- One of two folding blades on a drone's rotor that turns anticlockwise, seen from above.
- Datum: the blade's upright pivot, 30 mm from the rotor's axis.
- It turns on a 6 mm pin through a bronze bush, 14 mm outside and 8 mm long, between thrust washers 22 mm across and 8 mm apart.
- A fixed block, 24 mm wide, stands 13 mm inboard of the pivot. The spread blade must clear it, and swing about 90° to either side.
- The next rotor's axis is 702 mm away, and its disc is as large.
- Each blade lifts 24 N in hover and 45 N at full speed, 5,382 rpm. The motor gives 2 N m lasting and 3 N m at peak for the pair.
- Flies in spray, dust and sun.
- Hire customers break blades, so they must be cheap. 3,000 a year, before spares.

Cheap and often replaced means injection moulding, here in 30% glass-filled nylon. The tip is 298 mm from the pivot, so the rotor is 656 mm across and leaves 46 mm to its neighbour.

Centrifugal pull decides the root. I estimate 2.1 kN at full speed. Over the bush that is 2,100 / (14 x 8) = 19 MPa on the nylon. The eye's two cheeks beside the bush, 81 mm² together, carry more: 2,100 / 81 = 26 MPa on average and over twice that at the bore, where damp nylon of this kind breaks near 100 MPa. The eye is 25 mm across, which clears the block by 0.5 mm, and 8 mm thick round the bush.

The chord is widest, 57 mm (54 mm seen from above), at 58 mm from the pivot and narrows to 17.5 mm at the tip. The blade angle falls from 20° to 6°, which keeps the pitch near 216 mm over the outer three quarters.

The section is full at the nose and thin at the tail, and about a tenth as thick as wide. That brings its mass forward, to 40% of the chord over most of the blade but only to 47% at the tip, against flutter. The trailing edge stays 1 mm thick so that it fills. Freedom from flutter must still be proven by spinning.

CAD program (build123d, mm):

```python
"""Propeller blade CCW."""

import functools
import math
from build123d import *

PRESS = 0.03
BLADE_BUSH_D = 14  # spreads the blade's pull of 2.1 kN to 19 MPa on the nylon
ROOT_R = 12.5
ROOT_T = 8  # over the eye's two bosses
NECK_T = 5.5
BLADE_ROWS = (  # from the pivot: station, leading edge, trailing edge, thickness, edge thickness, pitch angle
    (13, ROOT_R, -ROOT_R, NECK_T, NECK_T, 0), (20, 13.5, -16, 5.5, 4.2, 4), (28, 15, -22.5, 5.4, 2.4, 10), (36, 17, -29, 5.3, 1.4, 15), (46, 18, -34, 5.2, 1, 18.5),
    (58, 18, -36, 5.1, 1, 20), (73, 17.5, -36, 5, 1, 18.5), (93, 17, -34.5, 4.9, 1, 15.6), (120, 16, -31.5, 4.7, 1, 12.9),
    (155, 14.5, -27.5, 4.3, 1, 10.5), (195, 13, -23, 3.7, 1, 8.7), (235, 11.5, -18, 2.9, 1, 7.4), (270, 10, -13.5, 2.1, 1, 6.5), (298, 8, -9.5, 1.5, 1, 6),
)
AEROFOIL = ((0, 0), (0.04, 0.6), (0.14, 0.95), (0.3, 1), (0.5, 0.65), (0.75, 0.22), (1, 0))  # share of the chord, share of the swell over the edge's thickness


def turned(points, axis=Axis.Z):
    """A body of revolution through (radius, station) points, about Z or X."""
    with BuildPart() as body:
        with BuildSketch(Plane.XZ):
            Polygon(*(points if axis == Axis.Z else [(s, r) for r, s in points]), align=None)
        revolve(axis=axis)
    return body.part


def blade_points(row, side):
    """Across the blade from its leading edge: the back (side 1), the face (-1), or the camber line (0)."""
    x, lead, trail, thick, edge, angle = row
    points = []
    for u, swell in AEROFOIL:
        y = lead + (trail - lead) * u
        camber = 0.006 * min(angle, 8) / 2 * (lead - trail) * 4 * u * (1 - u)
        points.append(Vector(x, y, (y + 6) * math.tan(math.radians(angle)) + camber + side * (edge + (thick - edge) * swell) / 2))
    return points


def blade_curve(row, side):
    return Edge.make_spline(blade_points(row, side), parameters=[0, 0.08, 0.19, 0.34, 0.52, 0.76, 1])


@functools.cache
def blade(hand):
    """Hand 1 lifts when it turns anticlockwise, seen from above. Blades are paired by their static moment."""
    sections = []
    for row in BLADE_ROWS:
        back, face = blade_curve(row, 1), blade_curve(row, -1)
        sections.append(Wire([back, Edge.make_line(back @ 1, face @ 1), face, Edge.make_line(face @ 0, back @ 0)]))
    with BuildPart() as wing:
        with BuildSketch():
            Circle(ROOT_R)
            Rectangle(BLADE_ROWS[0][0], 2 * ROOT_R, align=(Align.MIN, Align.CENTER))
        extrude(amount=NECK_T / 2, both=True)
        add(turned([(0, -ROOT_T / 2), (ROOT_R - 2, -ROOT_T / 2), (ROOT_R - 1, -NECK_T / 2), (ROOT_R - 1, NECK_T / 2), (ROOT_R - 2, ROOT_T / 2), (0, ROOT_T / 2)]))
        Cylinder((BLADE_BUSH_D - PRESS) / 2, ROOT_T, mode=Mode.SUBTRACT)
        add(Solid.make_loft(sections))
        if hand < 0:
            mirror(about=Plane.XZ, mode=Mode.REPLACE)
    return wing.part


result = blade(1)
```
